Inside our ion pump, two titanium cathodes at −7 kV flank an earthed steel anode. This part holds them at one end; a stiff one holds the other.

The datum is the plane in which two ceramic stand-offs end, and the point midway between them. The stand-offs are 10 mm across, tapped M3, and lie 22 mm above and below that point. They come from the anode. The cathodes run back beside it, square to the plane. Their end tabs' inner faces are 22.2 mm to the left and right, and each tab has two holes for M3, 5.5 mm behind the plane and 37 mm above and below.

In a 350 °C bake the anode outgrows the cathodes by 8.5e-6 × 176 mm × 330 K = 0.49 mm and pushes the stand-offs outward. The part must allow this without overloading them.

Keep 3 mm from earthed metal: a wall 8 mm beyond the plane, a floor 49.5 mm below the datum point, and 16 mm cups round the stand-offs that end 4.5 mm short of the plane. All is in ultra-high vacuum. Yearly need: 400.

What decides this part is the 0.49 mm of growth in a bake. I make it a folded channel of 304L only 0.5 mm thick. The stand-offs push on the middle of the web while the cathodes hold its two legs, so the web bends. At 1.5 mm it would be 3³ = 27 times as stiff, and the ceramics would take that force.

The channel is 44.4 mm wide outside, so its legs meet the cathodes' tabs 22.2 mm from the middle. It is 90 mm high, which takes the screws at 37 mm above and below and stays 4.5 mm off the floor.

The legs reach 9.5 mm behind the plane. Their 3.4 mm holes end 2.3 mm short of the bend, so folding doesn't pull them out of round. The inside radius is 1.5 mm.

A button head on the web still has 8 − 0.5 − 1.65 = 5.85 mm to the earthed end wall. The part is laser cut and folded, and 304L bears the bake and the vacuum.

The part in FreeCAD (millimetres):

```python
"""Support bracket."""

import FreeCAD as App
import Part
from FreeCAD import Vector

CELL_D = 22
CELL_L = 28
COLUMNS = 8
ROWS = 4
STRIP_T, STRIP_R = 1.5, 1.5  # thickness of the anode's end sheets, and inside radius of this bracket's bends
SUPPORT_T = 0.5  # this bracket's web gives the 0.5 by which the anode outgrows the titanium in a bake
HV_GAP = 6.5
CATHODE_T = 5
CATHODE_H = 90
STAR_T = 0.8
CATHODE_SCREW_HOLE = 3.4
CATHODE_SCREW_X = 98.5
CATHODE_SCREW_PITCH = 74
BRACKET_LEG = 9.5
INSULATOR_L = 14
SHIELD_T = 0.5
ANODE_END = COLUMNS * CELL_D / 2
INSULATOR_PITCH = (ROWS - 2) * CELL_D  # the screws' heads lie between two rows of cells
BRACKET_X = ANODE_END + STRIP_T + SHIELD_T + INSULATOR_L
CATHODE_Y = CELL_L / 2 + HV_GAP + CATHODE_T / 2
BRACKET_W = 2 * (CATHODE_Y - STAR_T)


def rounded_block(x_min, x_max, width, radius):
    """A block of the bracket's height, its two upright edges at x_max rounded."""
    block = Part.makeBox(x_max - x_min, width, CATHODE_H, Vector(x_min, -width / 2, -CATHODE_H / 2))
    edges = [
        e for e in block.Edges
        if e.BoundBox.ZLength > CATHODE_H / 2 and e.CenterOfMass.x > (x_min + x_max) / 2
    ]
    return block.makeFillet(radius, edges)


thick = SUPPORT_T

outside = rounded_block(-BRACKET_LEG, thick, BRACKET_W, STRIP_R + thick)
inside = rounded_block(-BRACKET_LEG - 1, 0, BRACKET_W - 2 * thick, STRIP_R)
bracket = outside.cut(inside)

holes = []
for side in (-1, 1):
    # through both legs
    holes.append(Part.makeCylinder(
        CATHODE_SCREW_HOLE / 2, BRACKET_W + 2,
        Vector(CATHODE_SCREW_X - BRACKET_X, -BRACKET_W / 2 - 1, side * CATHODE_SCREW_PITCH / 2),
        Vector(0, 1, 0)))
    # through the web
    holes.append(Part.makeCylinder(
        CATHODE_SCREW_HOLE / 2, thick + 2,
        Vector(-1, 0, side * INSULATOR_PITCH / 2),
        Vector(1, 0, 0)))

result = bracket.cut(holes)
Part.show(result)
```
